A tracked robot has eight belt wheels. Each is a pair of these parts, set face to face on a hub.

- Belt: 42 wide, inner face at radius 56, pitch line at 57.3. Inside it has a central row of horns, 10 long, 12 wide and 5 high with 20° flanks, one every 20 mm. They drive the belt and guide it.
- Hub: spigot 51.95 across. Its flange is 76 across, lies 3 mm from the wheel's middle plane, and has four M4 threads on a 64 mm circle.
- A hex key must pass through the wheel at four places on the same circle, midway between the threads.
- Side plates stand 44 mm apart. At two of the wheels, the idlers, a yoke stands inside them, with its arms 38 mm apart.
- Loads on a wheel: 600 N of belt pull, and 15 N m peak.
- Dusty floors. 160 a year.

Eighteen horns at 20 mm make 360 mm, which is the circumference at the pitch line, so the wheel gets 18 pockets. In a one-piece wheel they would be closed on both sides. Split at the middle plane, each half has pockets open to its face, and an end mill reaches them in the same set-up as the holes.

I turn the halves from 6061 bar, 112 mm across and 18 wide. A pair is 36 wide and clears the side plates by 4 mm at each side, and the yoke's arms by 1 mm. Each pocket is 6.5 deep along the axis and 6 deep radially, which leaves the horn 0.5 mm at each side and 1 mm at its tip, but only 0.2 mm where the tip's edges face the pocket's 3 mm corners. The play of the M4 screws in their holes lets one half turn against the other by up to 0.9 mm at the rim, more than the horn can spare. So a 10 mm pin, 12 long, is pressed into each of two opposite pockets while the screws are tightened, and then taken out. The pins also show a half that is a quarter turn out, which would set its pockets half a pitch off. A ring with 2 mm of metal under and beside the pockets backs them.

Outside that ring the rim is only 2 mm thick: the belt presses on it with 300 / (36 x 57.3) = 0.15 MPa. The web is 3 mm, as the hub's flange asks. It has four 4.5 mm screw holes, four 8 mm ways for the key, and eight 12 mm holes that save 7 g.

The model, in CadQuery:

```python
"""Drum."""

import math
import cadquery as cq

TEETH = 18
WHEEL_R = 56
HORN_W = 12
HORN_H = 5
HORN_TAPER = 20
POCKET_L, POCKET_W, POCKET_H, POCKET_R = 11, HORN_W + 1, HORN_H + 1, 3  # their pockets in a wheel
DRUM_W, DRUM_WEB, DRUM_RIM, DRUM_RING, DRUM_PCD, DRUM_HOLE = 18, 3, 2, 96, 80, 12
SPIGOT_D = 52
WHEEL_PCD = 64
KEY_HOLE = 8
CLEAR = {3: 3.4, 4: 4.5, 5: 5.5, 6: 6.6, 8: 9}


def horn_pocket():  # at the top of a wheel, and open past its rim
    slope, past = math.tan(math.radians(HORN_TAPER)), 2
    flank = [(POCKET_L / 2 - POCKET_H * slope, WHEEL_R - POCKET_H), (POCKET_L / 2 + past * slope, WHEEL_R + past)]
    points = [*flank, *[(-x, y) for x, y in reversed(flank)]]
    return cq.Sketch().polygon([*points, points[0]]).vertices("<Y").fillet(POCKET_R)


bore, recess, ring = SPIGOT_D / 2, WHEEL_R - DRUM_RIM, POCKET_W / 2 + DRUM_RIM
section = [
    (bore + 0.5, 0),
    (WHEEL_R, 0),
    (WHEEL_R, DRUM_W - 1),
    (WHEEL_R - 1, DRUM_W),
    (recess + 0.3, DRUM_W),
    (recess, DRUM_W - 0.3),
    (recess, ring),
    (DRUM_RING / 2, ring),
    (DRUM_RING / 2, DRUM_WEB),
    (bore + 0.5, DRUM_WEB),
    (bore, DRUM_WEB - 0.5),
    (bore, 0.5),
]
part = cq.Workplane("XZ").polyline(section).close().revolve(360, (0, 0, 0), (0, 1, 0))

pocket = cq.Workplane("XY").placeSketch(horn_pocket()).extrude(POCKET_W / 2)
for k in range(TEETH):
    part = part.cut(pocket.rotate((0, 0, 0), (0, 0, 1), 360 * k / TEETH))

result = (
    part.copyWorkplane(cq.Workplane("XY", origin=(0, 0, DRUM_WEB)))
    .polarArray(WHEEL_PCD / 2, 45, 360, 4)
    .hole(CLEAR[4], DRUM_WEB)
    .polarArray(WHEEL_PCD / 2, 0, 360, 4)
    .hole(KEY_HOLE, DRUM_WEB)
    .polarArray(DRUM_PCD / 2, 22.5, 360, 8)
    .hole(DRUM_HOLE, DRUM_WEB)
)
```
